- One long side of a powered roller bed; it carries rollers, stop, guides and drive.
- Datum: mid-length, at the frame's underside. x along, z up.
- Twelve axles, tapped M8, at a pitch of 75 about x = 0, z = 66. The rollers are 50 across.
- Belts run inside the frame, up to 41.5 from its outer face.
- One drive belt leaves downward at x = -204 to -151, from 34.5 to 41.5 inside the outer face.
- M6 places below: x = ±47, ±240, ±325 and ±415, all 24.5 inside the outer face. On top: ±330, 32 inside it; ±380 and ±434, 30 inside it. End stop: x = 437, z = 15; x = 366 and 385, z = 97. Tie bar to the other side, tapped M6: x = -437, z = 15.
- Legs stand at x = ±370. A person may sit on it: 1000 N.
- Both sides of the bed need one: 300 a year.

A channel does three jobs at once: the web holds the axles, the lower flange sits on the legs, and the upper one covers the belts. It is folded from 3 mm S235, 900 long and 119 high. The flanges are 45 wide, 3.5 more than the belts need.

Strength is no issue: 1000 N between legs 740 apart gives 185 N m, or about 9 MPa. The 3 mm suits the fixed nuts, whose 8.7 holes are in the flanges so that every add-on is screwed on from outside.

All holes are mirrored about the middle, so the same piece turned round serves the other side, and there is one blank to cut. The price is some spare holes and a second belt notch. Each notch is 100 long and 15 deep from the flange's edge, which clears the drive belt by 4.5 sideways. The axle holes are 9 mm for M8.

CAD program (FreeCAD, mm):

```python
"""Side frame."""

import FreeCAD as App
import Part
from FreeCAD import Vector

CLEAR = {3: 3.4, 4: 4.5, 5: 5.5, 6: 6.6, 8: 9, 10: 11, 12: 13.5, 16: 17.5}
CLINCH_M6_HOLE = 8.7
CONV_L, CONV_HALF, CONV_Z, CONV_FLANGE, CONV_T = 900, 310, (413, 532), 45, 3
ROLLERS = 12
ROLLER_PITCH = 75
ROLLER_Z = 479
DRIVEN_ROLLER = 3
BELT_NOTCH = (100, 15)
LEG_X = 370
LEG_BOLT = 45
LEG_Y = CONV_HALF - CONV_FLANGE / 2 - 2
TIE_X = 437
TIE_Z = 428
STOP_BOLTS = ((TIE_X, TIE_Z), (366, 510), (385, 510))
POST_X = 330
POST_Y = 302
EYE_X = 380
STOP_EYE_X = 434
MOTOR_AT = (-157, 275)
BOX_HANGERS = (47, 240)


def both(*xs):
    return [side * x for x in xs for side in (-1, 1)]


def drill(places, d, depth):
    """Cylinders to cut; each place is a point on a face and the way into the metal."""
    return [Part.makeCylinder(d / 2, depth, at, into) for at, into in places]


def window(at, w, h, depth, r=2):
    """A block to cut, with rounded corners; it goes down from its centre point."""
    block = Part.makeBox(w, h, depth, at - Vector(w / 2, h / 2, depth))
    return block.makeFillet(r, [e for e in block.Edges if e.BoundBox.ZLength > depth / 2])


ROLLER_X = [(k - (ROLLERS - 1) / 2) * ROLLER_PITCH for k in range(ROLLERS)]
POST_SCREW_Y = POST_Y - 24
EYE_SCREW_Y = POST_Y - 22
BELT_X = (ROLLER_X[DRIVEN_ROLLER] + MOTOR_AT[0]) / 2


def frame_nuts():
    """The clinch nuts of a side frame, inside its channel."""
    low = [(Vector(x, -LEG_Y, CONV_Z[0] + CONV_T), Vector(0, 0, -1))
           for x in both(LEG_X - LEG_BOLT, LEG_X + LEG_BOLT, *BOX_HANGERS)]
    return low + [(Vector(x, -y, CONV_Z[1] - CONV_T), Vector(0, 0, 1))
                  for y, xs in ((POST_SCREW_Y, both(POST_X)), (EYE_SCREW_Y, both(EYE_X, STOP_EYE_X)))
                  for x in xs]


def make_side_frame():
    """A channel; its holes are the same from both ends, so that one piece serves both sides.
    It is drawn at its height above the floor: the underside, the brief's z = 0, is at z = 413 here, and the outer face at y = -310."""
    (z0, z1), y, t = CONV_Z, -CONV_HALF, CONV_T
    section = [(y + CONV_FLANGE, z1), (y, z1), (y, z0), (y + CONV_FLANGE, z0),
               (y + CONV_FLANGE, z0 + t), (y + t, z0 + t), (y + t, z1 - t), (y + CONV_FLANGE, z1 - t)]
    points = [Vector(-CONV_L / 2, a, b) for a, b in section]
    frame = Part.Face(Part.makePolygon(points + points[:1])).extrude(Vector(CONV_L, 0, 0))

    # the bends: inside radius t, outside radius 2 t
    for edge_y, radius in ((y, 2 * t), (y + t, t)):
        bends = [e for e in frame.Edges
                 if abs(e.Length - CONV_L) < 0.01 and abs(e.CenterOfMass.y - edge_y) < 0.01]
        frame = frame.makeFillet(radius, bends)

    inward = Vector(0, 1, 0)
    cuts = drill([(Vector(x, y, ROLLER_Z), inward) for x in ROLLER_X], CLEAR[8], t)
    cuts += drill([(Vector(side * x, y, z), inward) for x, z in STOP_BOLTS for side in (-1, 1)], CLEAR[6], t)
    cuts += drill(frame_nuts(), CLINCH_M6_HOLE, t)
    cuts += [window(Vector(x, y + CONV_FLANGE, z0 + t), BELT_NOTCH[0], 2 * BELT_NOTCH[1], t, 4)
             for x in both(BELT_X)]
    return frame.cut(cuts)


result = make_side_frame()
Part.show(result)
```
